- Anchors the spring rod of an ankle joint to the skid beam below it.
- Datum: the top of the beam, a 25 mm square tube with 3 mm corners, running fore and aft. The part is welded there.
- The rod's axis crosses the part 39.9 mm above the datum, over the beam's middle. It falls 14° towards the rear.
- A plastic seat goes in from each side: a 15.1 mm neck, 4.5 mm long, behind a 30 mm flange. The flanges must sit square to the rod.
- Load: 2.6 kN along the rod, either way, when the ankle reaches its stop; less in every step.
- 400 a year.

The post is a short cantilever that is pushed both ways, so it needs a slim head for the seats and a long foot for the weld.

The side view holds all the shape, so I laser-cut it from 20 mm plate. That thickness becomes the width across the beam and just covers its 19 mm flat. The head leans 14°, square to the rod, and is 10 mm thick. The two necks take up 9 mm of that. A 15 mm hole is then reamed across.

The neck of the post begins 16 mm below the rod: 2620 × 16 = 42 N·m on 333 mm³ is 126 MPa, within S235. From there it flares to a foot 48 mm long. An arch of 13 mm radius leaves a pad of about 11 mm at each end. At the foot the moment is 108 N·m, and the pads' 37 mm spacing turns it into 2.9 kN on each.

The part in CadQuery (millimetres):

```python
"""Buffer post. A head square to the tie rod, on an arched foot that spreads its load into the beam's side walls.

The origin lies on the rod's axis in the middle of the head, 39.9 mm above the beam's top; x points to the rear, y up and z across the beam.
"""

from math import cos, radians, sin, tan
import cadquery as cq

Z = cq.Vector(0, 0, 1)
TUBE = 20
STOUT_D = 14
ROCKER_H = 16
FOOT_BAR_T = 4
SKID_RISE = 10
ROCKER_R = ROCKER_H + FOOT_BAR_T + STOUT_D / 2
SKID_Z = ROCKER_R + SKID_RISE
SKID_TOP = SKID_Z + TUBE / 2
ANKLE_PIN_Z = (114, 103)
ANKLE_ROD_SLOPE = 14
POST_AT, POST_T, POST_W, POST_HEAD, POST_FOOT, POST_TOE, POST_ARCH = 112, 10, 20, (11, 16), 48, 3, 13
SEAT_NECK_D = 15
POST_EYE_Z = ANKLE_PIN_Z[0] - POST_AT * sin(radians(ANKLE_ROD_SLOPE))

POST_WAY = cq.Vector(cos(radians(ANKLE_ROD_SLOPE)), -sin(radians(ANKLE_ROD_SLOPE)), 0)
POST_HOLE = cq.Plane(origin=POST_WAY * (POST_T / 2), xDir=Z, normal=POST_WAY)

sole, (over, under) = SKID_TOP - POST_EYE_Z, POST_HEAD
middle = sole * tan(radians(ANKLE_ROD_SLOPE))
side, rounding = POST_T / 2, POST_TOE / 2
head = [
    (POST_WAY * u + Z.cross(POST_WAY) * v).toTuple()[:2]
    for u, v in (
        (side, -under),
        (side, over - rounding),
        (side - rounding, over),
        (rounding - side, over),
        (-side, over - rounding),
        (-side, -under),
    )
]
foot = [(middle + u * POST_FOOT / 2, sole + rise) for u, rise in ((-1, POST_TOE), (-1, 0), (1, 0), (1, POST_TOE))]

arch = cq.Workplane("XY").moveTo(middle, sole - POST_TOE).circle(POST_ARCH).extrude(POST_W, both=True)
bore = cq.Workplane(POST_HOLE).circle(SEAT_NECK_D / 2).extrude(-POST_T)
post = (
    cq.Workplane("XY", origin=(0, 0, -POST_W / 2))
    .moveTo(*head[0])
    .lineTo(*head[1])
    .tangentArcPoint(head[2], relative=False)
    .lineTo(*head[3])
    .tangentArcPoint(head[4], relative=False)
    .lineTo(*head[5])
    .lineTo(*foot[0])
    .lineTo(*foot[1])
    .lineTo(*foot[2])
    .lineTo(*foot[3])
    .close()
    .extrude(POST_W)
    .cut(arch)
    .cut(bore)
)

result = post
```
